At the outlet end of a silencer, this cap has to hold a carbon tube, a hot steel core and the outlet elbow in line. Measured from the end of the tube, which is 70 mm in outside diameter with a 1 mm wall and takes three 4 mm blind rivets, the perforated core, 28 mm across, ends 8.5 mm further out when cold and grows by up to 2.5 mm as it heats; the elbow is aluminium tube of 22 mm diameter, weighs 19 g, is welded on and starts 9 mm out. Shaking reaches 30 g, rain and hot gas reach it too, the rivets are drilled out for repacking, and the yearly number is 1,500.

The elbow is welded on, so the cap has to be a weldable aluminium: 6061-T6, turned from bar and drilled for the rivets in a jig.

A skirt of 75 mm outside and 70.2 mm inside diameter laps the tube by 12 mm, and a shoulder stops the tube's end. The three 4.1 mm rivet holes are in the middle of the lap. Heat-proof sealant coats the shoulder and fills the 0.1 mm gap round the tube at assembly: it keeps gas in and rain out, and parts the bare aluminium from the carbon, which would corrode it when wet.

The core sits in a 28.2 mm bore whose bottom is 11 mm beyond the tube's end. Cold, it reaches 2.5 mm into that bore; hot, it can grow the other 2.5 mm before it touches.

The elbow enters a 22.2 mm hole through the last 2 mm. At 30 g it pulls with under 6 N, so the softened weld zone is no concern. Outside, the cap tapers towards the elbow, which saves weight.

The part in OpenSCAD (millimetres):

```openscad
// Outlet cap. z runs along the silencer from its inlet face; the carbon tube ends at z = 368.

$fn = 96;

CAN_D = 70;
CAN_Z = [7, 368];
CAP_D = 75;
CAP_LAP = 12;
CORE_D = 28;
RIVET_ANGLES = [50, 170, 290];
OUTLET_END = 381;
ELBOW_D = 22;

RIVET_Z = CAN_Z[1] - CAP_LAP / 2;

CAP_R = CAP_D / 2;
CAP_BORE_R = CAN_D / 2 + 0.1;
CORE_SEAT_R = CORE_D / 2 + 0.1;
OUTLET_CAP = [
    [CAP_BORE_R, CAN_Z[1] - CAP_LAP],
    [CAP_R, CAN_Z[1] - CAP_LAP],
    [CAP_R, CAN_Z[1] + 4],
    [CAP_R - 8, OUTLET_END - 2],
    [16, OUTLET_END],
    [ELBOW_D / 2 + 0.1, OUTLET_END],
    [ELBOW_D / 2 + 0.1, OUTLET_END - 2],
    [CORE_SEAT_R, OUTLET_END - 2],
    [CORE_SEAT_R, OUTLET_END - 7],
    [CAP_R - 10, OUTLET_END - 7],
    [CAP_R - 5, CAN_Z[1]],
    [CAP_BORE_R, CAN_Z[1]],
];

module cap() {
    rotate_extrude($fn = 192)
        polygon(OUTLET_CAP);
}

module rivet_hole() {
    translate([CAP_R - 8, 0, RIVET_Z])
        rotate([0, 90, 0])
            cylinder(d = 4.1, h = 9);
}

difference() {
    cap();
    for (angle = RIVET_ANGLES)
        rotate([0, 0, angle])
            rivet_hole();
}
```
